The elbow of a toy loader's arm needs its pin. The stick is made in two halves that close over the boom's head from left and right, and the pin has to be hidden once they are shut.

Measured from the arm's middle plane, each stick half has a blind hole 4.1 mm across, with its mouth at 10.75 mm and its bottom at 13.2 mm. Between them is the boom's head, 21 mm wide, with a bore that is 4.3 mm across at its faces and widens to 4.56 mm in the middle. The boom turns about 24° on the pin; in the stick the pin must not turn.

At worst, when a child forces a lever, the joint carries 80 N across the pin. It runs wet and nobody will grease it. There is one in each of 60,000 kits a year.

I choose acetal, since it slides dry on plastic and water doesn't harm it. The pin is 26.4 mm long and so bottoms in both blind holes. The middle is 4 mm across, which leaves 0.3 mm of play at the faces of the boom's head.

Only the last 2.5 mm at each end has crush ribs, four of them, 4.2 mm across in a 4.1 mm hole. They stop it from turning in the stick and don't touch the boom's bore.

Each end is cored 1.5 mm wide and 6 mm deep, which thins the section and limits sinking. The load passes from boom to stick through that hollow part: 40 N on about 10.4 mm² is 3.8 MPa in shear. Bending counts for more. The bore widens inwards, so the boom bears on the pin near its faces, some 2.5 mm from the middle of the stick's holes: 40 N × 2.5 mm on 5.6 mm³ is about 18 MPa. Even if the boom pressed evenly along its whole bore, the lever would be 6.7 mm and the stress 47 MPa in the pin's middle, and acetal yields at about 60 MPa.

It is injection moulded lying down, with a slide for each core. A flat 0.3 mm deep runs along one side between two ribs. The gate sits on it, so its mark can't rub in the bore.

The part in build123d (millimetres):

```python
"""Arm pin. The elbow's pin: each knurled end bottoms in a blind socket of its own stick half."""

from functools import cache
from math import cos, radians, sin
from build123d import *

DRAFT = 1.0
RIB_DRAFT = 0.7
TIGHT = 0.1
CREST = 0.15  # width of a knurl's rib, as a share of its hole
LEAD = 0.3  # lead-in chamfer
PIN = 4
ARM_PIN_LENGTH = 26.4
ARM_PIN_BORE = 1.5
BOOM_HALF = 10.5


def sketch(plane, *figures, inset=0):
    """Figures joined into one outline: a list of corners (x, y, radius if rounded), or a disc (x, y, diameter)."""
    with BuildSketch(plane) as outline:
        for figure in figures:
            if isinstance(figure, tuple):
                with Locations(figure[:2]):
                    Circle(figure[2] / 2)
                continue
            with BuildSketch():
                Polygon(*[c[:2] for c in figure], align=None)
                for c in figure:
                    if len(c) == 3:
                        fillet(vertices().sort_by_distance(c[:2])[0], c[2])
        if inset:
            offset(amount=-inset, kind=Kind.INTERSECTION)
    return outline.sketch


def level(z):
    return Plane.XY.offset(z)


def polar(r, angle, centre=(0, 0)):
    return centre[0] + r * cos(radians(angle)), centre[1] + r * sin(radians(angle))


def pad(outline, depth, draft=DRAFT, mode=Mode.ADD):
    """An extrusion whose sides lean in by the draft as it goes."""
    bodies = []
    for face in outline.faces():
        way = face.normal_at() * (1 if depth > 0 else -1)
        body = Solid.extrude(face, way * abs(depth))
        if draft:
            body = body.draft([f for f in body.faces() if abs(f.normal_at().dot(way)) < 0.01], Plane(face.center(), z_dir=way), draft)
        bodies.append(body)
    add(bodies, mode=mode)


def pocket(outline, depth, draft=DRAFT):
    pad(outline, depth, draft, Mode.SUBTRACT)


def turned(profile, planes=(Plane.XY,), mode=Mode.ADD):
    """A profile (radius, height) revolved about the z axis of each plane."""
    body = Solid.revolve(sketch(Plane.XZ, profile).face(), 360, Axis.Z)
    add([body.moved(Location(plane)) for plane in planes], mode=mode)


@cache
def knurl(hole, low, high):
    """Four crush ribs for that hole, on a core that slips in it; along z, with a lead-in at the top."""
    r = (hole + TIGHT) / 2
    with BuildPart(mode=Mode.PRIVATE) as ribs:
        pad(sketch(level(low), (0, 0, hole - TIGHT), [polar(r + CREST * hole / 2, a) for a in range(0, 360, 90)]), high - low, 0)
        turned([(0, low), (r, low), (r, high - LEAD - TIGHT), (r - TIGHT - LEAD, high), (0, high)], mode=Mode.INTERSECT)
    return ribs.part.solid()


def side_plane(y):
    """A side view (x, z) at that y; its normal points to -Y."""
    return Plane.XZ.offset(-y)


def pin(length, d=PIN, ribs=None, turn=0):
    """A pin with its middle on the origin; ribs: from where to where each half is knurled."""
    r, end = d / 2, length / 2
    turned([(0, 0), (r, 0), (r, end - LEAD), (r - LEAD, end), (0, end)])
    if ribs:
        if ribs[1] == end:
            split(bisect_by=level(ribs[0]), keep=Keep.BOTTOM)
        add(knurl(d + TIGHT, *ribs).rotate(Axis.Z, turn))
    mirror(about=Plane.XY)


with BuildPart() as part:
    pin(ARM_PIN_LENGTH, PIN, (BOOM_HALF + 0.2, ARM_PIN_LENGTH / 2), 45)
    split(bisect_by=side_plane(PIN / 2 - LEAD))  # a flat for the gate, between two ribs
    for s in (-1, 1):
        pocket(sketch(level(s * ARM_PIN_LENGTH / 2), (0, 0, ARM_PIN_BORE)), -s * 6, RIB_DRAFT)

result = part.part
```
